- Carries a mower's cutter motor, takes its heat away and slides up and down to set the cutting height.
- Datum: spindle axis; heights above ground at the top setting; angles from the x axis, anticlockwise from above.
- Guides: bores of 90.4 at their narrowest, between z = 76 and 140, with a 90 x 3 rubber ring at z = 91.5. Travel 30 down, in steps of 5; the lower stop is the guide's top edge at z = 140.
- Lock: M6 screw with a 90 degree point, radial at z = 127.
- Against turning: an upright fin at -75 degrees, radius 48 to 57, reaching z = 175, up to 4.1 thick.
- Motor: 57 across, 70 long, face at z = 90, pilot 25 x 2, four M4 on a 38 circle, the first at 45 degrees, shaft 8 downward, 60 W. A film of flange sealant under its face shuts the screw holes.
- Shaft seal 8 x 22 x 7, from below.
- Blade guard underneath: face at z = 76, four 3.9 mm screws at radius 37, the first at 0 degrees.
- Free height up to z = 185.
- Wet grass below, dry above. 10,000 a year.

The cup must slide closely, shed heat and hold a seal, so I cast it in aluminium A380 and turn the surfaces that matter. The outside is turned to 90 mm and the seal's seat to 22 mm; the inside keeps its casting draft.

Seven grooves, 5 mm apart and 1.3 mm deep, ring the outside. Being turned, they accept the screw at any angle. Behind the highest groove 2.5 mm of wall remains.

The motor bolts to a 4 mm floor at z = 86 to 90, with a recess for its pilot. If it is 80 % efficient it loses 15 W, which passes through this floor into the wall. Below the floor stand the seal's boss and four lugs for the guard's screws.

A flange of 52 mm radius at z = 170 lands on the guide after exactly 30 mm. A notch in it, 4.7 mm wide, straddles the fin.

The model, in CadQuery:

```python
"""Motor cup."""

import math
import cadquery as cq

HEIGHT_TRAVEL = 30  # the cut goes from 55 down to 25
LARGE_BOSS = 8.4
METAL_PILOT = 3.4  # for the guard's 3.9 mm screws in aluminium
M4_CLEAR = 4.5
SEAL_OD, SEAL_W = 22, 7  # DIN 3760 AS 8 x 22 x 7
CUP_R, CUP_WALL, CUP_Z, CUP_FLOOR, CUTTER_Z = 45, 4, 76, 4, 90
CUP_FLANGE_R, CUP_FLANGE_T, CUP_GATE_X = 52, 5, 51
SEAL_BOSS_D, SEAL_BOSS_Z = 28, 78  # for DIN 3760 AS 8 x 22 x 7
SLEEVE_TOP = 140
CUP_FLANGE_Z = SLEEVE_TOP + HEIGHT_TRAVEL
HORN_R, HORN_T = (48, 57), 3.4
HEIGHT_STEP, NOTCH_DEPTH, NOTCH_FLAT = 5, 1.3, 0.4  # a 90 degree groove round the cup for each height
HEIGHT_STEPS = range(0, HEIGHT_TRAVEL + 1, HEIGHT_STEP)
LOCK_Z, LOCK_ANGLE = 127, 15  # the screw points out between the left wheel and its arch, where a straight key reaches it
CUTTER_PCD = 38
CUTTER_PILOT = 25
CUTTER_SHAFT = 8
GUARD_SCREW_R = 37


def slope(degrees):
    return math.tan(math.radians(degrees))


def ring_of(radius, count, start=0):
    turns = [math.radians(start + 360 * k / count) for k in range(count)]
    return [(radius * math.cos(a), radius * math.sin(a)) for a in turns]


def turned(profile, at=(0, 0)):
    """A profile of (radius, z) revolved about an upright axis."""
    solid = cq.Workplane("XZ").polyline(profile).close().revolve(360, (0, 0, 0), (0, 1, 0))
    return solid.translate((at[0], at[1], 0))


def post(at, d, root, tip, draft):
    """A round boss or core pin, d across at its tip and wider toward its root."""
    return turned([(0, root), (d / 2 + abs(tip - root) * slope(draft), root), (d / 2, tip), (0, tip)], at)


def block(size, z0, z1, lean=0, at=(0, 0)):
    """A rounded rectangle (width, length, radius) at z0, carried to z1 with its sides leaning in."""
    width, length, radius = size
    by = (z1 - z0) * slope(lean)
    start = cq.Sketch().rect(width, length).vertices().fillet(radius)
    end = cq.Sketch().rect(width - 2 * by, length - 2 * by).vertices().fillet(radius - by)
    return (
        cq.Workplane("XY", origin=(at[0], at[1], z0))
        .placeSketch(start, end.moved(cq.Location(cq.Vector(0, 0, z1 - z0))))
        .loft(ruled=True)
    )


def cup_room():
    """The motor's room, with the recess for its pilot."""
    room = post((0, 0), 2 * (CUP_R - CUP_WALL) - 2, top + 1, CUTTER_Z, 1)
    return room.union(post((0, 0), CUTTER_PILOT + 0.1, CUTTER_Z, CUTTER_Z - 2.3, 1.5))


def cup_skirt_room():
    """The hollow under the floor, with the bosses for the seal and for the guard's screws left standing."""
    under = CUTTER_Z - CUP_FLOOR
    room = post((0, 0), 2 * (CUP_R - CUP_WALL) - 2, CUP_Z - 1, under, 1.5)
    room = room.cut(post((0, 0), SEAL_BOSS_D, under + 1, SEAL_BOSS_Z, 1.5))
    lug = block((2 * LARGE_BOSS, LARGE_BOSS, 4), CUP_Z - 1, under + 1, -1.5, (GUARD_SCREW_R + LARGE_BOSS / 2, 0))
    for k in range(4):
        room = room.cut(lug.rotate((0, 0, 0), (0, 0, 1), 90 * k))
    return room


top, seat = CUP_FLANGE_Z + CUP_FLANGE_T, SEAL_BOSS_Z + SEAL_W + 0.3
root, flat, mouth = CUP_R - NOTCH_DEPTH, NOTCH_FLAT / 2, NOTCH_FLAT / 2 + NOTCH_DEPTH
notches = [(r, LOCK_Z + step + z) for step in HEIGHT_STEPS for r, z in ((CUP_R, -mouth), (root, -flat), (root, flat), (CUP_R, mouth))]
cup = turned([(0, CUP_Z), (CUP_R - 1, CUP_Z), (CUP_R, CUP_Z + 1), *notches, (CUP_R, CUP_FLANGE_Z), (CUP_FLANGE_R, CUP_FLANGE_Z), (CUP_FLANGE_R - 0.15, top), (0, top)])
cup = cup.cut(cup_room()).cut(cup_skirt_room())

# flat for the gate
gate = (
    cq.Workplane("XZ")
    .polyline([
        (CUP_GATE_X + slope(1), CUP_FLANGE_Z - 1),
        (CUP_FLANGE_R + 1, CUP_FLANGE_Z - 1),
        (CUP_FLANGE_R + 1, top + 1),
        (CUP_GATE_X - (CUP_FLANGE_T + 1) * slope(1), top + 1),
    ])
    .close()
    .extrude(CUP_FLANGE_R, both=True)
)
cup = cup.cut(gate)

# notch for the sleeve's horn
horn = block((HORN_T + 1.3, 20, 1), CUP_FLANGE_Z - 1, top, -1.5, (0, -HORN_R[0] - 9.5))
cup = cup.cut(horn.rotate((0, 0, 0), (0, 0, 1), LOCK_ANGLE))

# Seat for the seal, way for the shaft
cup = cup.cut(turned([(0, SEAL_BOSS_Z), (SEAL_OD / 2 + 0.5, SEAL_BOSS_Z), (SEAL_OD / 2, SEAL_BOSS_Z + 0.5), (SEAL_OD / 2, seat), (0, seat)]))
cup = cup.cut(post((0, 0), CUTTER_SHAFT + 6, seat, CUTTER_Z, 1.5))
for at in ring_of(CUTTER_PCD / 2, 4, 45):
    cup = cup.cut(post(at, M4_CLEAR, CUTTER_Z - CUP_FLOOR, CUTTER_Z, 1.5))
for at in ring_of(GUARD_SCREW_R, 4):
    cup = cup.cut(post(at, METAL_PILOT, CUP_Z, CUP_Z + 11, 0.5))

result = cup
```
